- Holds a lead screw motor and a home sensor inside a channel-shaped arm.
- Datum: screw axis, at the motor's mounting face; x across the channel, y forward, z up, in mm. The motor is behind.
- Motor: NEMA 11, 28 square, 22 pilot, M2.5 threads on a 23 square.
- Channel: closed side at x 15, open side at x -15, upper flange's underside at z 27. The flange is 8 thick, with 3.4 holes at x ±10, y 3.
- A carriage runs below z -16.
- A lug on the screw's nut comes back as far as y 7.5.
- The sensor has an M5 x 0.5 thread and sits at x 0, z 20.
- Thrust along the screw at stall: at most 75 N either way.
- 100 a year.

The plate hangs from the flange, so the thrust tips it: 75 N x 27 mm = 2.0 N·m at its upper edge.

It is milled from 6061-T6 and anodised, 30 mm wide, 42 mm high and 6 mm thick. That leaves 1.5 mm to the nut's lug and 1 mm to the carriage below. Across the two threads in the upper edge the stress is about 11 MPa.

Those threads are M3, 7.5 mm deep, in the middle of the thickness. The plate tips over its edge 3 mm away, so the screws share 2,025 / 3 = 675 N, about 340 N each.

Because the lug comes so close, the M2.5 motor screws go into counterbores 3 mm deep, and their heads end 0.5 mm below the face. A 22.1 mm bore centres the motor. The sensor screws into its own M5 thread and is locked by a nut.

CAD program (build123d, mm):

```python
"""Y motor plate, in the machine's coordinates: the brief's datum is at (-175, 243, 335) here, and its x and y run the other way."""

from build123d import *

WAY = {"+X": (1, 0, 0), "-X": (-1, 0, 0), "+Y": (0, 1, 0), "-Y": (0, -1, 0), "+Z": (0, 0, 1), "-Z": (0, 0, -1)}
PITCH = {2.5: 0.45, 3: 0.5, 4: 0.7, 5: 0.8, 6: 1, 8: 1.25, 10: 1.5}  # ISO metric coarse threads
CLEAR = {2.5: 2.9, 3: 3.4, 4: 4.5, 5: 5.5, 6: 6.6}  # ISO 273 clearance holes


def grid(firsts, seconds):
    return [(a, b) for a in firsts for b in seconds]


def about(middle, width):
    return middle - width / 2, middle + width / 2


def square(middle, a, b):
    return grid(about(middle[0], a), about(middle[1], b))


def on(side, level, spots):
    """Places on a face that looks toward side; each spot gives the two other coordinates."""
    k = "XYZ".index(side[1])
    x, y, z = WAY[side]
    return [Plane((*s[:k], level, *s[k:]), x_dir=(abs(z) - y, x, 0), z_dir=(x, y, z)).location for s in spots]


ARM_X = (-196, -160)
ARM_Z = (250, 370)
WEB_X = -190
FLANGE = 8
Y_SCREW = (-175, 335)
Y_MOUNT = (237, 243)
Y_SENSOR = (-175, 355)
Y_MOUNT_SCREWS = grid((-185, -165), [sum(Y_MOUNT) / 2])


def block(x, y, z, mode=Mode.ADD):
    with Locations((min(x), min(y), min(z))):
        Box(abs(x[1] - x[0]), abs(y[1] - y[0]), abs(z[1] - z[0]), align=Align.MIN, mode=mode)


def drill(places, d, depth=None):
    with Locations(places):
        Hole(d / 2, depth)


def tap(places, d, depth):
    """A blind thread, with its core hole two pitches deeper."""
    drill(places, d, depth)
    drill(places, d - PITCH[d], depth + 2 * PITCH[d])


def counterbore(places, d, across, depth):
    with Locations(places):
        CounterBoreHole(CLEAR[d] / 2, across / 2, depth)


with BuildPart() as p:
    block((WEB_X, ARM_X[1]), Y_MOUNT, (320, ARM_Z[1] - FLANGE))
    drill(on("-Y", Y_MOUNT[0], [Y_SCREW]), 22.1)
    counterbore(on("-Y", Y_MOUNT[0], square(Y_SCREW, 23, 23)), 2.5, 5.2, 3)  # NEMA 11
    drill(on("-Y", Y_MOUNT[0], [Y_SENSOR]), 5)
    tap(on("+Z", ARM_Z[1] - FLANGE, Y_MOUNT_SCREWS), 3, 7.5)

result = p.part
```
